- Keeps rain out of a car charger's case where the charging socket is screwed into the front cover. The socket itself is wet and drains in front of this joint.
- Datum: the cover's flat ledge, on the socket's axis. The ledge has a 57.5 mm opening.
- The socket's body, 57 mm across with a flat on one side, passes through the opening.
- The socket's flange lies 1.7 mm above the ledge. A rigid rim outside a 64.6 mm recess sets that gap and carries the screws' clamping force.
- Four M3 screws stand on a 66.5 mm circle and cut into the edge of the recess.
- IP65, -30 to +50 °C.
- Fitted by hand as a loose piece; no sealant can be dispensed. 20,000 a year.

The gap is fixed at 1.7 mm by plastic on plastic, so the gasket only has to fill it and keep pressing. I cut a flat ring from 2.5 mm closed-cell silicone sponge, which is squeezed by 0.8 / 2.5 = 32%.

Solid rubber of this section wouldn't fit. The ring's section is 3 x 2.5 = 7.5 mm², and the room between the body's round side and the recess is 3.8 x 1.7 = 6.5 mm². Sponge gives up volume; solid rubber would hold the flange off its stop. Silicone also stays soft at -30 °C.

The hole is 57 mm, so the socket's body centres the ring. The outside is 63 mm, which leaves about 0.2 mm to the screws' shanks. The ring is then 3 mm wide, and 2.75 mm of that bears on the ledge. A plain ring is easily die cut and can be laid in either way up.

CAD program (build123d, mm):

```python
"""Socket gasket."""

from math import radians, tan
from build123d import *

SEAL_T = 2.5
SOCKET_R = 28.5
GASKET_R = 31.5
FLIP = Rot(180, 0, 0)
ON_BASE = (Align.CENTER, Align.CENTER, Align.MIN)
CUT = Mode.SUBTRACT


def post(spots, d, root, tip, draft=0.0, mode=Mode.ADD):
    """Round posts along z, d across at the tip and wider toward the root."""
    h = abs(tip - root)
    with Locations(*spots), Locations(Pos(0, 0, root) * (FLIP if tip < root else Pos())):
        if draft:
            Cone(d / 2 + h * tan(radians(draft)), d / 2, h, align=ON_BASE, mode=mode)
        else:
            Cylinder(d / 2, h, align=ON_BASE, mode=mode)


def bore(spots, d, mouth, floor, draft=0.0):
    post(spots, d, mouth, floor, draft, CUT)


d = 2 * GASKET_R
hole = 2 * SOCKET_R
z0 = 0
z1 = SEAL_T

with BuildPart() as ring:
    post([(0, 0)], d, z0, z1)
    if hole:
        bore([(0, 0)], hole, z0, z1)

result = ring.part
```
